Operators stand on this surface while they load a metal printer. It covers the left part of a platform made of square steel tube.

- Datum: the frame's front left corner, to the right and rearward. The frame is 1,320 x 1,000 mm; the next deck section begins 2.5 mm beyond its right edge.
- Tubes 75 mm wide run round the edge, and two more run front to rear, centred at 440 and 880 mm. The surface is glued to the front and rear tubes.
- Railing spigots, 35 mm square, rise at (56, 37.5), (1,264, 37.5) and (56, 962.5) mm, each up to 0.5 mm off centre. Posts 40 mm square slip over them and stand on the deck.
- Two people, 2.5 kN in all; one foot may bring 1.25 kN on a width of 100 mm.
- Metal powder is swept and wiped off daily.

40 a year.

Paint would soon wear through under boots and daily sweeping, so the surface is bare 304, laser-cut and pickled. One plate covers the whole frame, 1,320 x 1,000 mm, without a seam to collect powder.

Round metal powder makes smooth steel slippery under boots, so the plate is cut from 304 sheet with a raised pattern rolled into its top. The pattern's studs stand apart, so that powder can still be swept out between them. Before pickling, they are ground flat over 60 mm square where each post stands. The model leaves the pattern out.

The widest gap between tubes is 365 mm. Taken as merely resting there, a strip 400 mm wide and 3 mm thick sees 1,250 x (365/4 - 100/8) / (400 x 3²/6) = 164 MPa under one foot. That is below the yield of 304, about 205 MPa, and the neighbouring spans help, so 3 mm is strong enough without folds.

It is too soft, though. The same strip sinks by 1,250 x (8 x 365³ - 4 x 365 x 100² + 100³) / (384 x 200,000 x 400 x 3³/12) = 6.8 mm. The neighbouring spans take off about half, which still leaves over 3 mm, where ISO 14122-2 allows 1/200 of the span, 1.8 mm. The plate is therefore 5 mm thick, not counting the pattern: even merely resting, it sinks by 6.8 x (3/5)³ = 1.5 mm, at 164 x (3/5)² = 59 MPa. The posts stand 2 mm higher on it than on a 3 mm plate, so their designer is asked to move the holes for the screws that hold them to the spigots 2 mm down the posts. The designer of the next deck section and its steps is asked to cover them with the same sheet, ground flat under its posts in the same way, so that no edge is left to trip on and the handrails still meet.

Three square holes of 37 mm pass the spigots. They leave 1 mm all round, which takes up the 0.5 mm error, and the 40 mm posts still cover them. The outer corners are rounded by 2 mm.

The model, in build123d:

```python
"""Left deck plate, from the middle of its left edge: x to the right, y rearward, z up from its underside. The frame's front left corner is at (0, -500)."""

from build123d import *

X, Y, Z = Vector(1, 0, 0), Vector(0, 1, 0), Vector(0, 0, 1)
DECK_X, DECK_SPLIT, DECK_GAP, DECK_Y = (-1305, 1210), 15, 2.5, (-1010, -10)
RISE, GOING, TREAD_T = 215, 275, 5
DECK_TUBE = 75
POST_IN = 56
BALUSTER_X = (DECK_X[0] + POST_IN, DECK_SPLIT - POST_IN, DECK_SPLIT + DECK_GAP + POST_IN, DECK_X[1] - POST_IN, DECK_X[1] + 2 * GOING - POST_IN)
SPIGOT = 35
CUT = Mode.SUBTRACT
SKETCH_PLANES = {"x": (Plane.YZ, X), "y": (Plane.XZ, Y), "z": (Plane.XY, Z)}


def across(axis, span):
    """The sketch plane where span starts; its two coordinates are the other axes in the order x, y, z."""
    plane, way = SKETCH_PLANES[axis]
    return Plane(origin=way * min(span), x_dir=plane.x_dir, z_dir=plane.z_dir)


def push(sketch, axis, span, mode):
    extrude(sketch.sketch, amount=max(span) - min(span), dir=SKETCH_PLANES[axis][1], mode=mode)


def pad(axis, span, size, at=((0, 0),), r=0, mode=Mode.ADD):
    """Extrudes rectangles, with round corners if r is given."""
    with BuildSketch(across(axis, span)) as sketch:
        with Locations(*at):
            if r:
                RectangleRounded(*size, r)
            else:
                Rectangle(*size)
    push(sketch, axis, span, mode)


def window(axis, span, size, at=((0, 0),), r=0):
    pad(axis, span, size, at, r, CUT)


DECK_W, DECK_MID = DECK_Y[1] - DECK_Y[0], sum(DECK_Y) / 2
DECK_LINES = (DECK_Y[0] + DECK_TUBE / 2, DECK_Y[1] - DECK_TUBE / 2)
LEFT_DECK = (DECK_X[0], DECK_SPLIT)
DECK_TOP = 3 * RISE
DECK_FACE = DECK_TOP + TREAD_T


def length_of(span):
    return span[1] - span[0]


BALUSTERS = [Pos(BALUSTER_X[0], DECK_LINES[1], DECK_FACE) * Rot(0, 0, -90), *[Pos(x, DECK_LINES[0], DECK_FACE) for x in BALUSTER_X[:4]]]
span = LEFT_DECK
posts = BALUSTERS[:3]

with BuildPart() as plate:  # the raised pattern on its top, ground flat under the posts, is not drawn
    pad("z", (0, TREAD_T), (length_of(span), DECK_W), [(length_of(span) / 2, 0)], r=2)
    window("z", (0, TREAD_T), (SPIGOT + 2, SPIGOT + 2), [(p.position.X - span[0], p.position.Y - DECK_MID) for p in posts])

result = plate.part
```
